- A mobile robot's lead battery must stay put when the robot brakes, bumps or is laid on its side. Three identical bars do this: one across the top, and one on the floor plate before and one behind.
- Battery: 77 long, 181 wide, 167 high, 5.9 kg.
- Datum: the centre of the battery.
- Terminal covers on top begin 15 behind the centre, at 74 to either side.
- M5 fixing points in the floor plate, at 96 to either side: one pair on the centreline for the top bar, and a pair 51.5 before and 51.5 behind it. The top bar's pair takes threaded rods, which rise 3 clear of the battery's sides and stop it sideways.
- Load: the battery's weight, 58 N, in any direction.
- The terminals are live whenever the top bar is fitted or removed.
- 15 bars a year.

The top bar is handled right beside live terminals, so it must not conduct. Acetal insulates, is tough and needs no coating. The bars are laser-cut from 8 mm sheet and drilled.

One shape serves all three places: a straight bar 24 mm wide with round ends, 216 mm long, with two 5.5 mm holes 192 mm apart. On top, its edge lies 12 mm from the centre and leaves 3 mm to the terminal covers. On the floor, 51.5 − 12 − 38.5 leaves 1 mm between bar and battery, enough to lower the battery in.

If the robot lies on its roof, the top bar carries 58 N over its 192 mm span. That bends it with 58 × 192 / 8 = 1,390 N mm, or 5.4 MPa on a 24 × 8 section. On its front or back the robot asks more: the battery tips about its lower edge, and the top bar must hold 58 × 83.5 / 38.5 = 126 N, which makes 11.8 MPa. Acetal yields at about 60 MPa, so the bar bears both. The bar is symmetrical, so it cannot be fitted the wrong way round.

The part in CadQuery (millimetres):

```python
"""Battery bar."""

import cadquery as cq

SIDES = (-1, 1)  # left, right
CLEAR = {2.5: 2.9, 3: 3.4, 4: 4.5, 5: 5.5, 6: 6.6}  # ISO 273 clearance holes
HOLD_DOWN_T = 8
HOLD_DOWN_W = 24
HOLD_DOWN_Y = 96


def make_battery_bar():
    """Of acetal, which can't short the terminals. One holds the battery down; two more on the floor stop it fore and aft.
    The origin is the middle of the bar's underside, not the battery's centre; y runs along the bar, across the robot."""
    return (
        cq.Workplane("XY")
        .slot2D(2 * HOLD_DOWN_Y + HOLD_DOWN_W, HOLD_DOWN_W, 90)
        .extrude(HOLD_DOWN_T)
        .faces(">Z")
        .workplane(origin=(0, 0, HOLD_DOWN_T))
        .pushPoints([(0, s * HOLD_DOWN_Y) for s in SIDES])
        .hole(CLEAR[5])
    )


result = make_battery_bar()
```
